Inside our fuel cell stack, twelve cells in series are threaded over a 5 mm steel bolt. Something must centre them, keep them from touching the bolt electrically, and let hydrogen reach every cell.

Measure from the face of the bolt's collar. The floor of the nut's pocket, 8.3 mm across, lies 41.9 mm away. Cells and metal plates have 8.3 mm bores, the end plates 8.2 mm. While the stack is laid up loose it stands 9.1 mm higher than when clamped, and must still be guided.

Gas leaves the bolt by a ring groove 38.5 mm from the datum and returns by another at 2.5 mm; both are 2 mm wide. It has to pass the cells on the way. Hydrogen is moist, at 0.25 bar. The part bears no clamping force. Twenty a year, put together by hand.

A hexagon does both jobs: its corners centre the cells and its flats leave ways for the gas. Acetal insulates and stands the moisture. It comes as bar of 7 mm across flats, so only the ends and holes need work: sawn, drilled and coned on the lathe, then cross-drilled in a jig.

Over the corners it measures 8.08 mm, so it has 0.1 mm of play in the end plates and 0.2 in the cells. Each flat leaves a gap of up to 0.65 mm. The bore is 5.2 mm and slips over the bolt.

It is 41 mm long, nearly the whole space, to guide the loose stack as high as possible; the 0.9 mm left keeps the clamp off it. Holes of 2 mm lie 2.5 mm from each end, so it goes on either way up. Even fully shifted, they overlap the grooves by 1.1 mm. The cones start at 6.8 mm, so cells drop on easily.

CAD program (CadQuery, mm):

```python
"""Sleeve. Centres the cells on its corners and insulates them from the bolt; gas runs along its flats. It goes on either way up, and floats 0.9 between collar and nut. z runs along the bolt from the sleeve's middle, which lies 20.5 from the collar's face when the sleeve rests on it."""

import math

import cadquery as cq

SLEEVE_AF, SLEEVE_L, SLEEVE_BORE, SLEEVE_PORT = 7, 41, 5.2, 2  # slips over the bolt
SLEEVE_END_D, SLEEVE_TAPER = 6.8, 1.5  # a cone at each end, growing by this much in diameter a mm
FEED_AT = 2.5
FEED_PITCH = SLEEVE_L - 2 * FEED_AT

sleeve = (
    cq.Workplane("XY")
    .polygon(6, SLEEVE_AF / math.cos(math.pi / 6))
    .circle(SLEEVE_BORE / 2)
    .extrude(SLEEVE_L / 2, both=True)
)

nose = SLEEVE_END_D / 2
taper = (
    cq.Workplane("XZ")
    .polyline([
        (nose, SLEEVE_L / 2),
        (nose + SLEEVE_TAPER, SLEEVE_L / 2),
        (nose + SLEEVE_TAPER, SLEEVE_L / 2 - 2),
    ])
    .close()
    .revolve(360, (0, 0, 0), (0, 1, 0))
)
sleeve = sleeve.cut(taper).cut(taper.mirror("XY"))

ports = (
    cq.Workplane("XZ")
    .pushPoints([(0, -FEED_PITCH / 2), (0, FEED_PITCH / 2)])
    .circle(SLEEVE_PORT / 2)
    .extrude(SLEEVE_AF, both=True)
)

result = sleeve.cut(ports)
```
